A toy quadcopter has a white upper shell with a shield-shaped window, and we want a coloured panel that fills it. The colour must not wear off, and no mark of its making may show.

Datum: floor, midway between the rotors, nose to -y, in mm. The window runs from y -26.2 to 19.8. Its half width is about 5.3 at y -22.6, 10.2 at y -12, 13.8 at y 0, 10.2 at y 10 and 7.8 at y 17.4. Its rim climbs from z 29.2 in front to z 34 at the rear. The shell's wall is 1 thick, with free room below it at the rear rim.

Inside, the shell offers two flat seats at z 29.3, at (0, -8.2) and (0, 12), with 1.6 holes. Screws of 1.4 come up through them and stand 3 above the seats. A bar with its top at z 27.5 crosses at y -20; it is 4 wide, and a boss in the shell's nose carries it at x 0. Keep the crown below z 40.

A thumb may press anywhere on the panel with 20 N. We build 200,000 aircraft a year, with one panel each.

Colour that cannot wear off has to go right through, so this is an injection moulding in orange ABS, about 1 mm thick. A crown up to z 36.4 and a crease along each flank stiffen it against the thumb.

Two 3 mm bosses hang down to the seats, cored for the screws. Both lie well behind the nose, which would bend alone under a thumb. A rib under the nose therefore ends 0.2 mm above the shell's bar: free in normal use, and supported when pressed.

The outline stands 0.2 to 0.3 mm inside the window's rim all round. The gate sits on a small tab, 3.5 mm wide, under the rear edge, where the shell's wall hides its mark. Other marks would show on a glossy panel: the bosses' walls and the nose rib are about 1 mm thick where they meet the skin, nearly as thick as the skin itself, and anything over some 0.6 mm can draw a hollow into a glossy face. Walls of 0.6 mm round the 1.1 mm holes would leave the bosses only 2.3 mm across, too slim for 1.4 mm screws. So the mould's outer face has a fine spark-eroded grain, about Ra 3 µm, to hide these three hollows. I estimate them at up to 0.02 mm deep. Across a 3 mm boss that tilts the face by 1.5° at most (2 x 0.02 / 1.5 = 0.027), which a gloss would show, but a matt grain scatters light much more widely. The grain stops at the panel's upright edge, which would scrape on leaving the mould. The first shots are to be looked at in slanting light. I estimate up to 32 MPa at the rear end under 20 N, against a yield of 40 MPa; this is to be tested.

CAD program (CadQuery, mm):

```python
"""Back panel."""

import math
import cadquery as cq

WALL, DRAFT = 1, 0.75
GAP, PLAY = 0.1, 0.2  # between mouldings: on each side of a seat, and where several tolerances add up
LEAN = math.tan(math.radians(DRAFT))
SHUT_OFF = 3.5  # the lean of the gate tab's sides, in degrees
SEAM_Z = 24
PANEL_EDGE = [(0, -26.1), (3.1, -25), (5.2, -22.6), (7.4, -18.6), (10, -12.2), (12.6, -4.3), (13.6, -0.4), (12.7, 3.1),
              (10.1, 10), (8.7, 14.6), (7.6, 17.4), (5.8, 19), (3, 19.6), (0, 19.7)]
PANEL = [(-28, 28.3, 6.5, 26.4, 8.5, 24.6), (-23, 31.2, 7.3, 28.6, 9.5, 26.3), (-17, 33.7, 8.5, 30.7, 11.5, 27.8),
         (-9, 35.6, 9.5, 33, 14, 29.2), (0, 36.4, 9.8, 34, 16, 29.4), (8, 36.2, 9.2, 34.2, 14, 29.9),
         (15, 35.4, 8.6, 33.2, 11.5, 30.3), (22, 34, 8.2, 32.5, 10.5, 30.2)]
GATE_TAB_W, GATE_TAB_Z = 3.5, 31.6  # a tab under the panel's rear edge takes the gate, whose vestige lies free below the shell's wall
BAR_Z = 26.5
BEAM_TOP = 29.3
PANEL_SCREWS, PANEL_PILOT_TOP = [(0, -8.2), (0, 12)], 34.3
PANEL_REST_W = 2.4  # a rib under the panel's nose comes down on the bar, over the nose's boss, when a thumb presses there
PILOT_D = 1.1
BOSS_D = 3
SHELL_SCREWS = [(0, -20), (18, 0), (-18, 0), (0, 30)]


def turned(profile):
    """A profile (r, z) revolved about z."""
    return cq.Workplane("XZ").polyline(profile).close().revolve(360, (0, 0, 0), (0, 1, 0))


def peg(d, root, tip):
    """A round boss or core pin of diameter d at its tip, with draft."""
    return turned([(0, root), (d / 2 + abs(tip - root) * LEAN, root), (d / 2, tip), (0, tip)])


def drafted(width, depth, bottom, top, angle=DRAFT):
    """An upright block, centred on z, of the given plan size at its bottom, that widens upward by the draft."""
    grow = (top - bottom) * math.tan(math.radians(angle))
    return cq.Workplane("XZ", origin=(0, 0, bottom)).wedge(
        width, top - bottom, depth, -grow, -grow, width + grow, depth + grow, centered=(True, False, True))


def both_sides(half):
    """A closed plan outline from its +x half."""
    return half + [(-x, y) for x, y in reversed(half) if x]


def faired(rows, count):
    """So many rows from curves that pass through the given ones and never overshoot them, then smoothed, which moves them slightly off."""
    steps = [math.hypot(b[0] - a[0], max(abs(v - u) for u, v in zip(a[1:], b[1:]))) for a, b in zip(rows, rows[1:])]
    rates = [[(v - u) / h for u, v in zip(a, b)] for a, b, h in zip(rows, rows[1:], steps)]
    slopes = [rates[0], *([2 * p * q / (p + q) if p * q > 0 else 0 for p, q in zip(a, b)] for a, b in zip(rates, rates[1:])), rates[-1]]
    out = []
    for i in range(count):
        s, k = sum(steps) * i / (count - 1), 0
        while k < len(steps) - 1 and s > steps[k]:
            s, k = s - steps[k], k + 1
        t, h = s / steps[k], steps[k]
        out.append([(1 + 2 * t) * (1 - t) ** 2 * a + t * (1 - t) ** 2 * h * p + t * t * (3 - 2 * t) * b + t * t * (t - 1) * h * q
                    for a, b, p, q in zip(rows[k], rows[k + 1], slopes[k], slopes[k + 1])])
    for _ in range(2):
        out[1:-1] = [[(u + 2 * v + w) / 4 for u, v, w in zip(*three)] for three in zip(out, out[1:], out[2:])]
    return out


def panel_outline(grow=-GAP):
    """The points of the shield-shaped outline of the back panel."""
    (_, front), (_, rear) = PANEL_EDGE[0], PANEL_EDGE[-1]
    wide = max(x for x, _ in PANEL_EDGE)
    return [(x * (1 + grow / wide * 1.3), y + grow * (2 * y - front - rear) / (rear - front)) for x, y in both_sides(PANEL_EDGE)]


def pilot_hole(foot, top):
    """A screw's hole in a hanging boss, cored up to the wall."""
    return turned([(0, foot - 0.1), (PILOT_D / 2 + 0.3, foot - 0.1), (PILOT_D / 2, foot + 0.2), (PILOT_D / 2, top), (0, top)])


def panel_body(wall=0):
    """The back panel's crown between its two creases, and its flanks; with a wall, what lies under it."""
    sections = []
    for y, crown, crease_x, crease_z, foot_x, foot_z in faired(PANEL, 30):
        crease_x, foot_x = crease_x - wall * 0.3, foot_x - wall * 0.5
        section = (
            cq.Workplane("XZ", origin=(0, y, -wall * 1.1))
            .moveTo(crease_x, crease_z)
            .threePointArc((0, crown), (-crease_x, crease_z))
            .lineTo(-foot_x, foot_z)
            .lineTo(-foot_x, SEAM_Z - 2)
            .lineTo(foot_x, SEAM_Z - 2)
            .lineTo(foot_x, foot_z)
            .close()
        )
        sections.append(section.val())
    return cq.Workplane(obj=cq.Solid.makeLoft(sections))


def panel_room():
    room = panel_body(WALL)
    for x, y in PANEL_SCREWS:
        room = room.cut(peg(BOSS_D, BAR_Z + 11, BEAM_TOP).translate((x, y, 0)))
        room = room.union(pilot_hole(BEAM_TOP, PANEL_PILOT_TOP).translate((x, y, 0)))
    rest = drafted(PANEL_REST_W, WALL, BAR_Z + WALL + PLAY, BAR_Z + 11)
    room = room.cut(rest.translate((*SHELL_SCREWS[0], 0)))
    rear = PANEL_EDGE[-1][1] - GAP
    gate_tab = drafted(GATE_TAB_W, WALL + 2, GATE_TAB_Z, BAR_Z + 11, SHUT_OFF)
    return room.cut(gate_tab.translate((0, rear + (2 - WALL) / 2, 0)))


def make_back_panel():
    """The mould's outer face has a spark-eroded grain, about Ra 3 micrometres, against sink marks; the upright edge stays smooth."""
    shield = cq.Workplane("XY", origin=(0, 0, SEAM_Z)).spline(panel_outline(), periodic=True, makeWire=True).extrude(15)
    return panel_body().intersect(shield).cut(panel_room())


result = make_back_panel()
```
